A leather guard, 2 mm thick, covers an opening in a robot's turret wall beside the hanging motor cables, and this piece holds its edges down. The opening is 86 mm wide and 80 mm high. The wall has four M6 threads round it, 128 mm apart across and 116 mm apart in height; their centre is level with the opening's, but 9 mm to one side. Cables may brush against the guard as the arm moves, so the leather should stay bare over the opening. There is oil mist and dust, hardly any load, and a need for 150 a year.

The leather needs an even grip all round, so I use a flat frame under four screws. It is laser-cut from 3 mm mild steel sheet, which needs no tooling and no bending, and is painted black.

The window is 108 × 96 mm. That clears the wall's opening by 2 mm at one side, 20 mm at the other and 8 mm above and below, so the frame presses the leather on solid iron, and bare leather covers the opening. The frame is 20 mm wide all round, 148 × 136 mm outside, with the 6.6 mm holes 10 mm from its edges. Corners are rounded, 12 mm inside and 10 mm outside, so that no point sticks out to catch a cable. That doesn't blunt the sheet's edges, which the laser leaves square and sharp enough to cut a cable that rubs on them. So before painting they are rounded to 1 mm on both faces, round the window and round the outside. The screw holes stay square, for the heads need the flat round them.

The model, in build123d:

```python
"""Harness plate."""

import math
from build123d import *

FORE, AFT, FAR, NEAR, UP, DOWN = (Vector(v) for v in ((1, 0, 0), (-1, 0, 0), (0, 1, 0), (0, -1, 0), (0, 0, 1), (0, 0, -1)))
ORIGIN = Vector(0, 0, 0)
CLEAR = {3: 3.4, 4: 4.5, 5: 5.5, 6: 6.6, 8: 9, 10: 11, 12: 13.5, 16: 17.5, 20: 22}
HARNESS_SIZE = (148, 136)
HARNESS_T = 3
HARNESS_WINDOW = (108, 96)
HARNESS_BOLTS = [(x, z) for x in (-64, 64) for z in (-58, 58)]
HARNESS_EDGE = 1  # rounding that spares the cables


def rounded(points, on=Plane.XY, radius=0):
    """A closed outline through (x, y) or (x, y, corner radius); a negative radius gives a chamfer."""
    corners = [Vector(p[0], p[1]) for p in points]
    runs = []
    for k, corner in enumerate(corners):
        r = points[k][2] if len(points[k]) > 2 else radius
        back, ahead = corners[k - 1] - corner, corners[(k + 1) % len(corners)] - corner
        half = math.radians(back.get_angle(ahead)) / 2
        setback = min(abs(r) / math.tan(half), 0.48 * back.length, 0.48 * ahead.length)
        back, ahead = back.normalized(), ahead.normalized()
        crown = (back + ahead).normalized() * (setback * (1 - math.sin(half)) / math.cos(half)) if r else ORIGIN
        runs.append((corner + back * setback, corner + crown, corner + ahead * setback, r))
    with BuildSketch(on) as outline:
        with BuildLine():
            for k, (start, crown, end, r) in enumerate(runs):
                Line(runs[k - 1][2], start)
                if r > 0:
                    ThreePointArc(start, crown, end)
                elif r:
                    Line(start, end)
        make_face()
    return outline.sketch


def rectangle(x0, x1, y0, y1):
    return [(x0, y0), (x1, y0), (x1, y1), (x0, y1)]


def centred(size, centre=(0, 0), radius=4):
    return rounded(rectangle(centre[0] - size[0] / 2, centre[0] + size[0] / 2, centre[1] - size[1] / 2, centre[1] + size[1] / 2), radius=radius)


outline = centred(HARNESS_SIZE, radius=10)
thickness = HARNESS_T
holes = [(CLEAR[6], HARNESS_BOLTS)]
windows = [centred(HARNESS_WINDOW, radius=12)]

with BuildPart() as plate:
    with BuildSketch():
        add(outline)
        for d, places in holes:
            with Locations(*places):
                Circle(d / 2, mode=Mode.SUBTRACT)
        for window in windows:
            add(window, mode=Mode.SUBTRACT)
    extrude(amount=thickness, dir=UP)
    ends = plate.faces().filter_by(Axis.Z)
    rims = [wire for end in ends for wire in end.wires().sort_by(SortBy.LENGTH)[-2:]]  # window and outside, not the screw holes
    fillet([e for rim in rims for e in rim.edges()], HARNESS_EDGE)

result = plate.part
```
